Two cross shafts turn the links of a crawler's camera lift, one driven and one that follows. The same shaft should serve as both. Positions are from its middle.

- Passes through the hull in plastic bushes, bore 10.05, from 36 to 47 on each side. Water must not get in along it.
- A link 4 thick sits on each end, from 47.1 outward, on a square hole of 8 with 2 mm corners. A screw and washer hold it.
- Between the walls the shaft carries either a clutch hub, from 10.5 to 31.5, or a sensor's rotor, from 13 to 21. Both have a bore of 10 and a 3 mm keyway.
- The shaft is pushed in from one side, through the hub; the bushes then go on over its ends.
- Up to 4 N m, which may all go to one link. It swings through 60°.
- Sewage outside, dry air inside.
- Yearly need: 400.

Sewage reaches both ends, so the shaft is stainless. I choose 303, which turns and taps easily, and grind it centreless to 9.96.

The ends are milled to a square of 7.97. Its 2 mm corners keep the diagonal to 9.6, less than the shaft, so the square passes through hub and bushes. It ends 0.2 short of the link's outer face, so the washer clamps the link and not the shaft.

Two O-ring grooves lie inside each bush, at 39 and 43, with a root of 7.5. The outer one lies over the end of the M4 thread, and that is the weakest section: 4 N m gives about 53 MPa in a ring 7.5 outside and 4 inside.

One key seat, 12 long and centred at 17, falls under the clutch hub on one shaft and under the sensor's rotor on the other, so a single part does both jobs.

CAD program (CadQuery, mm):

```python
"""Lift shaft."""

import cadquery as cq

PITCH = {3: 0.5, 4: 0.7, 5: 0.8, 6: 1}
THREAD_DEPTH = {3: 6.5, 4: 8, 6: 11.5}  # of a blind hole
CORD_GROOVE = 2.1
KEYS = {12: (4, 2.5, 7.8), 10: (3, 1.8, 6.4), 6: (2, 1.2, 4)}  # DIN 6885, by shaft: width, depth in the shaft, axis to the hub's groove
HULL_W = 92
SIDE = HULL_W / 2
LINK_T = 4
BUSH_FLANGE, SIDE_PLAY = 1, 0.1
LINK_X = SIDE + BUSH_FLANGE + SIDE_PLAY
SHAFT_D, SHAFT_SQUARE, SQUARE_R, SHAFT_RINGS, SHAFT_KEY = 10, 8, 2, (39, 43), (17, 12)
SHAFT_END = LINK_X + LINK_T - 0.2  # the washer bears on the link
SIDES = (-1, 1)


def tapped(plane, d, deeper=0):
    """A blind thread; its core is drilled two pitches further."""
    depth = THREAD_DEPTH[d] + deeper
    thread = cq.Workplane(plane).circle(d / 2).extrude(-depth)
    core = cq.Workplane(plane).circle((d - PITCH[d]) / 2).extrude(-(depth + 2 * PITCH[d]))
    return thread.union(core)


def key_seat(shaft, middle, length):
    """In a shaft along Z, on its +x side."""
    width, depth, _ = KEYS[shaft]
    plane = cq.Plane((shaft / 2 - depth, 0, middle), (0, 0, 1), (1, 0, 0))
    return cq.Workplane(plane).slot2D(length, width).extrude(depth)


def ring_groove(z, root_d, outer_d, width=CORD_GROOVE):
    return (
        cq.Workplane("XY", origin=(0, 0, z - width / 2))
        .circle(outer_d / 2)
        .circle(root_d / 2)
        .extrude(width)
    )


square = (
    cq.Workplane("XY")
    .box(SHAFT_SQUARE - 0.03, SHAFT_SQUARE - 0.03, 2 * SHAFT_END)
    .edges("|Z")
    .fillet(SQUARE_R)
)
shaft = (
    cq.Workplane("XY")
    .circle((SHAFT_D - 0.04) / 2)
    .extrude(LINK_X, both=True)
    .union(square)
    .cut(key_seat(SHAFT_D, *SHAFT_KEY))
)
for s in SIDES:
    for z in SHAFT_RINGS:
        shaft = shaft.cut(ring_groove(s * z, SHAFT_D - 2 * 1.25, SHAFT_D + 1))
    shaft = shaft.cut(tapped(cq.Plane((0, 0, s * SHAFT_END), (1, 0, 0), (0, 0, s)), 4))

result = shaft
```
